A belt drives a robot's wrist. Its motor stands on one side of a cast wall and its pulley on the other; this part joins the motor to the wall and lets the belt be tensioned.
- Datum: the motor's axis; x runs along the belt.
- Wall: a flat face with four M8 threads at x = ±47, y = ±61, round an opening of 108 by 100.
- Motor: pilot 95 mm wide and 4 high, four M6 screws on a 115 circle, at 45° to x.
- On the wall's side, a bearing housing that takes the belt's pull: spigot 62 wide and 5 long, four M5 screws on an 83 circle, on the x and y axes.
- Both must share one axis.
- Tensioning: 4 mm either way along x. Two screws push on the part's edge from a block 68.6 from the axis.
- Motor peak: 24 N m, on a pulley of 30.6 pitch radius.
- 300 a year.

Belt pull reaches this plate through the bearing housing. At the motor's peak the two runs differ by 24 / 0.0306 = 784 N, but the plate bears their sum. With 200 N left in the slack run, so that no tooth jumps, that is 984 + 200 = 1,184 N. Four M8 screws at 25 N m press with about 16 kN each, and at a friction of 0.1 they hold 6,400 N, five times as much. So plain S235 will do, laser-cut to 128 by 144 mm. That covers the wall's opening and leaves the jacking screws a straight edge, just clear of their block when the belt is slack.

The thickness of 10 mm is shared between two seats: 4.5 deep for the motor's pilot and 5.5 for the housing's spigot. Both are bored after the laser, because a cut edge can't centre a shaft. Both are bored from the motor's side in one clamping, so that they share one axis. The spigot enters from the wall's side, where a sharp edge could ride on the corner at its root. So the housing's seat has a chamfer of 1 mm on that side, cut when the plate is turned over.

The M6 holes are tapped through the full 10 mm. The M5 holes lie inside the motor's pilot and have 5.5 mm of thread. Four slots for M8 give the 4 mm of travel either way. A bare screw head, 13 wide, bears on only 26 mm² beside a slot 9 wide: 16,000 / 26 = 615 MPa, at which it sinks into S235. So each head stands on a hardened washer, 16 wide and 1.6 thick, which bears on 65 mm² at 246 MPa. A screw 20 long then has 20 - 10 - 1.6 = 8.4 mm in the wall's thread, which is still a full diameter.

The part in CadQuery (millimetres):

```python
"""Motor plate."""

import cadquery as cq

LEAD_IN = 1  # chamfer at the mouth of a seat
M8_CLEAR = 9
MOTOR_PILOT = 95
MOTOR_CIRCLE = 115
MOTOR_SCREW = 6
WALL_FACE = 96
J5_MOTOR_FACE = 86
HOUSING_SPIGOT = (62, 5)
HOUSING_CIRCLE = 41.5
HOUSING_SCREW = 5
MOTOR_PLATE = (128, 144)
PLATE_SLOTS = (94, 122)

MOTOR_PLATE_THICK = WALL_FACE - J5_MOTOR_FACE
PILOT_FLOOR = HOUSING_SPIGOT[1] + 0.5

blank = (
    cq.Workplane("XY")
    .box(*MOTOR_PLATE, MOTOR_PLATE_THICK, centered=(True, True, False))
    .edges("|Z")
    .fillet(8)
)

part = (
    blank.faces(">Z")
    .workplane(origin=(0, 0, 0))
    .cboreHole(HOUSING_SPIGOT[0], MOTOR_PILOT, MOTOR_PLATE_THICK - PILOT_FLOOR)
)
part = part.faces(">Z").edges(cq.selectors.RadiusNthSelector(-1)).chamfer(LEAD_IN)
part = part.faces("<Z").edges(cq.selectors.RadiusNthSelector(-1)).chamfer(LEAD_IN)  # the lead-in where the spigot enters

result = (
    part.faces(">Z")
    .workplane(origin=(0, 0, 0))
    .rarray(*PLATE_SLOTS, 2, 2)
    .slot2D(8 + M8_CLEAR, M8_CLEAR)  # each screw's head stands on a hardened washer, 16 x 1.6
    .cutThruAll()
    .faces(">Z")
    .workplane(origin=(0, 0, 0))
    .polarArray(MOTOR_CIRCLE / 2, 45, 360, 4)
    .hole(MOTOR_SCREW)
    .faces(">Z")
    .workplane(origin=(0, 0, 0))
    .polarArray(HOUSING_CIRCLE, 0, 360, 4)
    .hole(HOUSING_SCREW)
)
```
